Where a display robot's right pillar meets the deck of its base, rough openings remain. This visible part covers them. x is measured from the robot's centre line outward, y from the wheel axis rearward, heights from the deck.

- A plastic sleeve round the pillar's foot: x = 199 to 227, y = −50 to 62 at the deck. It tapers, and is 0.17 mm smaller on every side at a height of 18 mm. The collar goes on from above and is cemented to the sleeve, which is also ABS. The pillar's cover holds the sleeve down, but nothing except the collar holds it lengthwise.
- Deck: 3 mm thick. Its edge curves in from x = 234.5 at y = 0 to x = 232.5 at y = 90, and is rounded to 4 mm.
- Openings to hide: x = 200 to 224, y = −25 to 58; and two slots 6.2 mm wide, at x = 191 (y = −3.1 to 1.1) and x = 208 (y = −3.1 to 85.1). The slots' rear ends may locate the part.
- It keeps a loose 1.5 mm deck mat from shifting.
- Bright silver look, wiped daily.
- 2,000 a year.

The openings reach to y = 85, well behind the pillar, so the collar is a long low ring: x = 179 to 230.5, y = −62 to 106, and 18 mm high. It is moulded in ABS and painted silver. The top and the outer side are 2.5 mm thick, the three leaning sides 2.7 to 3.1 mm. Its sides also give the mat an edge to lie against.

The walls lean in by 5 to 6 mm on three sides. The upper edge is rounded to 3 mm for wiping. The outer side leans only 0.3 mm, because the rounding has to end before the hole, and just 3.5 mm lies between the sleeve and the collar's outside.

The outer side keeps off the deck's rounded edge: it stands at x = 230.5 and, behind y = 62, runs in to x = 228.5 at y = 90. The gap under it stays within 0.1 mm. A straight side at x = 231.5 would leave a gap of 0.1 mm at y = 0 and 1.3 mm at y = 90, where dirt collects.

The hole in the top is 0.1 mm larger per side than the sleeve at deck level. At 18 mm the sleeve has tapered by 0.17 mm, but at the hole's lower edge, 15.5 mm up, by only 0.15 mm. That leaves 0.25 mm per side for the tolerances of two mouldings 112 mm long and a coat of paint. A hole 0.1 mm smaller per side than the sleeve at deck level would leave only 0.05 mm; moulded another 0.1 mm per side too small, it would stop the collar 5 mm above the deck.

Gap-filling ABS cement joins the collar to the sleeve on the bench. It is laid from below, where the collar stays unpainted, along the hole's front, rear and inner side. On the outer side, at most 1 mm lies between the sleeve and the collar's wall, too little for a nozzle.

Two flat pegs, 6 × 1.5 mm at the root, reach through the deck at the rear ends of its slots. They stop the collar sideways and rearward within 0.3 mm. Each has a rib on its front, which stiffens it. At x = 191 the rib reaches to y = −3 and stops the collar forward within 0.3 mm too; without it, the collar could slide 2.8 mm forward and take the sleeve along.

At 1.5 mm the pegs are 60% of the top's thickness; at 2 mm, or 80%, sink marks would show in the silver. The ribs are only 1 mm thick, because the plastic is thickest where they meet the pegs.

The part in FreeCAD (millimetres):

```python
"""Right collar. Heights (z) are measured from the floor; the deck's top lies at z = 205."""

import math
import FreeCAD as App
import Part
from FreeCAD import Vector

WALL = 3
THIN = 2.5
BOSS = 6
DECK_Z = 205
COLLAR_X = (179, 230.5)
COLLAR_Y = (-62, 106)
COLLAR_H = 18
COLLAR_PEGS = [(191, 0), (208, 84)]
PILLAR_IN = 199
PILLAR_OUT = 227
TRIM_Y = -50
BACK_Y = 62


def outline(z, points):
    """A closed wire at height z through (x, y, corner radius)."""
    corners = []
    for i, (x, y, radius) in enumerate(points):
        p = Vector(x, y, z)
        if not radius:
            corners.append((p, None, p))
            continue
        before = points[i - 1]
        after = points[(i + 1) % len(points)]
        u = (Vector(before[0], before[1], z) - p).normalize()
        v = (Vector(after[0], after[1], z) - p).normalize()
        half = u.getAngle(v) / 2
        setback = radius / math.tan(half)
        middle = (u + v).normalize() * (radius / math.sin(half) - radius)
        corners.append((p + u * setback, p + middle, p + v * setback))
    edges = []
    for i, (start, middle, end) in enumerate(corners):
        if middle is not None:
            edges.append(Part.Arc(start, middle, end).toShape())
        edges.append(Part.LineSegment(end, corners[(i + 1) % len(corners)][0]).toShape())
    return Part.Wire(edges)


def oblong(z, at, x0, x1, y0, y1, radius=0, inset=0):
    x0, x1, y0, y1 = at[0] + x0 + inset, at[0] + x1 - inset, at[1] + y0 + inset, at[1] + y1 - inset
    radius = radius and radius - inset
    return outline(z, [(x0, y0, radius), (x1, y0, radius), (x1, y1, radius), (x0, y1, radius)])


def pillar_plan(z, inset=0):
    return outline(z, [
        (PILLAR_IN + inset, TRIM_Y + inset, 4 - inset),
        (PILLAR_OUT - inset, TRIM_Y + inset, 5 - inset),
        (PILLAR_OUT - inset, BACK_Y - inset, 10 - inset),
        (PILLAR_IN + inset, BACK_Y - inset, max(1 - inset, 0.5)),
    ])


def collar_plan(z, x0, x1, y0, y1, radius, inset=0):
    """Behind the pillar, the outer side runs in 1 in 14, to keep off the deck's rounded edge."""
    x0, x1, y0, y1, radius = x0 + inset, x1 - inset, y0 + inset, y1 - inset, radius - inset
    return outline(z, [
        (x0, y0, radius),
        (x1, y0, radius),
        (x1, BACK_Y, 100 - inset),
        (x1 - (y1 - BACK_Y) / 14, y1, radius),
        (x0, y1, radius),
    ])


def collar_body(w=0):
    top = DECK_Z + COLLAR_H - w
    body = Part.makeLoft([
        collar_plan(DECK_Z - bool(w), *COLLAR_X, *COLLAR_Y, 16, w),
        collar_plan(top, COLLAR_X[0] + 6, COLLAR_X[1] - 0.3, COLLAR_Y[0] + 5, COLLAR_Y[1] - 6, 12, w),
    ], True, True)
    return body.makeFillet(3 - w, [e for e in body.Edges if e.CenterOfMass.z > top - 0.01])


def make_right_collar():
    part = collar_body().cut(collar_body(THIN))
    opening = Part.Face(pillar_plan(DECK_Z + COLLAR_H, -0.1))
    part = part.cut(opening.extrude(Vector(0, 0, -THIN - 0.1)))
    pegs = []
    for at in COLLAR_PEGS:
        for half, front, back, radius in ((BOSS / 2, -0.5, 1, 0.5), (0.5, -BOSS / 2, 0.5, 0)):  # peg, and the rib on its front
            pegs.append(Part.makeLoft([
                oblong(z, at, -half, half, front, back, radius, inset)
                for z, inset in ((DECK_Z - WALL, 0.2), (DECK_Z + COLLAR_H - THIN + 0.5, 0))
            ], True, True))
    return part.multiFuse(pegs).removeSplitter()


result = make_right_collar()
Part.show(result)
```
